- Closes the belt drive of a granule spreader from below and keeps dust and water out. It comes off for belt service.
- Datum: the disc shaft's axis, at the housing's lower rim; x toward the motor.
- Opening's outer outline: a round case of 25 mm radius on the shaft, a tunnel 45 mm wide to x = 58, then a box 92 mm wide to x = 181.
- Five stops of 7 mm diameter stand 1.4 mm below the rim, with pilot holes for 2.9 mm screws: (-29, 0), (70, ±50), (168, ±50).
- The 8 mm shaft passes through. A rubber lip turning with it, about 7 mm in radius, seals upward against this part.
- Spinning vanes pass 7.5 mm below the rim.
- Fertiliser, spray water, vibration.
- 100 a year.

Only 7.5 mm separates rim and vanes, and a seal gap and screw heads must share it. A flat 1.5 mm sheet suits that. Its underside lies 2.9 mm below the rim, so 4.6 mm remains to the vanes, and about 2 mm under the screw heads.

The outline follows the housing's and gives a foam gasket a full border to stick to. The stops set the gap at 1.4 mm, so 2 mm foam is squeezed by 30 % however hard the screws are driven. Five round ears of 6 mm radius carry the 3.4 mm screw holes outside the sealed line, so no screw can leak into the box.

The shaft hole is 9.6 mm: clear of the turning shaft, but well inside the lip's track, which needs a smooth unbroken face. The sheet is 5052-H32, laser-cut with no bends, tumbled to take off the burr, and anodised against fertiliser.

CAD program (FreeCAD, mm):

```python
"""Drive hatch. z = 0 is its underside, 2.9 below the housing's rim; z points up."""

import math

import FreeCAD as App
import Part
from FreeCAD import Vector

SIDES = (-1, 1)
CLEAR = {3: 3.4, 4: 4.5, 5: 5.5, 6: 6.6}  # ISO 273 clearance holes
EDGE = 0.5  # gap between the outline and each stop
SHELL = 2
BOX_FROM = 60
BOX_TO = 181
BOX_W = 92
CASE_R = 25
TUNNEL_W = 45
SPINDLE_D = 8
HATCH_T = 1.5
HATCH_STOP = 7
HATCH_SPOTS = [(-CASE_R - HATCH_STOP / 2 - EDGE, 0), *[(x, s * (BOX_W / 2 + HATCH_STOP / 2 + EDGE)) for x in (70, 168) for s in SIDES]]


def hatch_plate():
    case = Part.makeCylinder(CASE_R, HATCH_T)
    tunnel = Part.makeBox(BOX_FROM, TUNNEL_W, HATCH_T, Vector(0, -TUNNEL_W / 2, 0))
    box = Part.makeBox(BOX_TO - BOX_FROM + SHELL, BOX_W, HATCH_T, Vector(BOX_FROM - SHELL, -BOX_W / 2, 0))
    corners = [e for e in box.Edges if e.BoundBox.ZLength > HATCH_T / 2]
    box = box.makeFillet(6, corners)
    return case.multiFuse([tunnel, box])


ears = []
holes = [Part.makeCylinder(SPINDLE_D / 2 + 0.8, HATCH_T + 2, Vector(0, 0, -1))]
for x, y in HATCH_SPOTS:
    ear = Part.makeCylinder(HATCH_STOP / 2 + 2.5, HATCH_T, Vector(x, y, 0))
    # the ear's seam lies inside the plate
    ear.rotate(Vector(x, y, 0), Vector(0, 0, 1), math.degrees(math.atan2(-y, 0)))
    ears.append(ear)
    holes.append(Part.makeCylinder(CLEAR[3] / 2, HATCH_T + 2, Vector(x, y, -1)))

hatch = hatch_plate().multiFuse(ears).removeSplitter()
hatch = hatch.cut(holes)

result = hatch
Part.show(result)
```
